In the centre wing of a 75 kg drone, the box spar stops short of both skins, and this part ties them together so that the wing resists twist as a closed box. It is bonded to the spar's flat rear face, which is 45 mm high; the lower skin's inner face lies 4.9 mm below the spar and the upper skin's 7.8 mm above it, and the ribs leave bays of 211.5 and 212.5 mm to fill. The edges pass about 1.2 N/mm of shear, the wing may meet damp and petrol vapour, and 40 are needed a year, half for each bay.

The shear is small: 1.2 N/mm through 3 mm of plywood is 0.4 MPa. What matters is a good glue edge along both skins, and 3 mm gives that while using the same sheet as the light ribs.

The two bays differ by only 1 mm, so I make one length, 210 mm, for both. The ends needn't touch the ribs, because the load enters through the long edges and the spar's face. The height is 57.5 mm, which leaves 0.1 mm of glue under each skin. The upper skin is nearly level this close to its crest, so a straight top edge fits.

A plain rectangle with no holes needs little work after the laser: its two long edges are sanded lightly to clean wood, because glue holds poorly on char, and then it is varnished, with the bond faces left bare. It can go in either way round, and no tool has to be paid for.

The model, in build123d:

```python
"""Long spar web. z = 0 is the seam of the wing's skins, 8 mm above the spar's underside; x = 0 is the middle of the plywood."""

import math
from build123d import *

SKIN = 1.15
GLUE = 0.1
RIB = 3
ROOT_CHORD = 500
SPAR_AT, CREST_AT, THICKNESS = 0.27, 0.3, 0.12  # shares of the chord
HALF = 14  # the wing's flat underside lies this far below the seam of its skins
CONTROL_CHORD = 105
NOSE_R = 13
SPAR_W = 40
SPAR_WALL = 4
OUTER_SPAR_END = 1400
CENTRE_WEBS = {"Short spar web": (136, (0, 657, 801)), "Long spar web": (210, (193, 408))}  # length and middles; they tie the spar to both skins
SIDES = (-1, 1)


def bezier(poles, t):
    while len(poles) > 1:
        poles = [a + (b - a) * t for a, b in zip(poles, poles[1:])]
    return poles[0]


def hinge_x(chord):
    return CONTROL_CHORD - (1 - SPAR_AT) * chord


def foil_poles(chord, y):
    """The flat-bottomed wing section as three curves: upper nose, back (to the hinge line) and lower nose."""
    nose, crest, top, rear = SPAR_AT * chord, (SPAR_AT - CREST_AT) * chord, THICKNESS * chord - HALF, hinge_x(chord)
    run, end = (crest - rear) / 3, NOSE_R - 0.5
    curves = ([(nose, 0), (nose - 1, 0.5 * top), (nose - 0.13 * chord, top), (crest, top)],
              [(crest, top), (crest - run, top), (rear + run, end + 0.56 * (top - end)), (rear, end)],
              [(nose, 0), (nose - 0.5, -0.75 * HALF), (nose - 0.06 * chord, -HALF), (nose - 0.2 * chord, -HALF)])
    return [[Vector(x, y, z) for x, z in curve] for curve in curves]


def under_skin(x, chord=ROOT_CHORD):
    """Height of the bond line under the upper skin, at an x behind the crest."""
    back = foil_poles(chord, 0)[1]
    t = (back[0].X - x) / (back[0].X - back[3].X)
    way = bezier([b - a for a, b in zip(back, back[1:])], t)
    return bezier(back, t).Z - (SKIN + GLUE) * math.hypot(1, way.Z / way.X)


SPAR_CORE = SPAR_W - 2 * (SPAR_WALL + GLUE)


def spar_web(ys, tops):
    """A plywood web on the spar's back, from skin to skin, about x = 0."""
    with BuildPart() as part:
        with BuildSketch(Plane.YZ):
            Polygon((ys[0], SKIN + GLUE - HALF), (ys[1], SKIN + GLUE - HALF), (ys[1], tops[1]), (ys[0], tops[0]), align=None)
        extrude(amount=RIB / 2, both=True)
    return part.part


def web_x(y=0):
    """Middle of the web of the bay that begins at y."""
    return -(SPAR_W if y < OUTER_SPAR_END else SPAR_CORE) / 2 - GLUE - RIB / 2


name = "Long spar web"

result = spar_web([u * CENTRE_WEBS[name][0] / 2 for u in SIDES], [under_skin(web_x() - RIB / 2)] * 2)
```
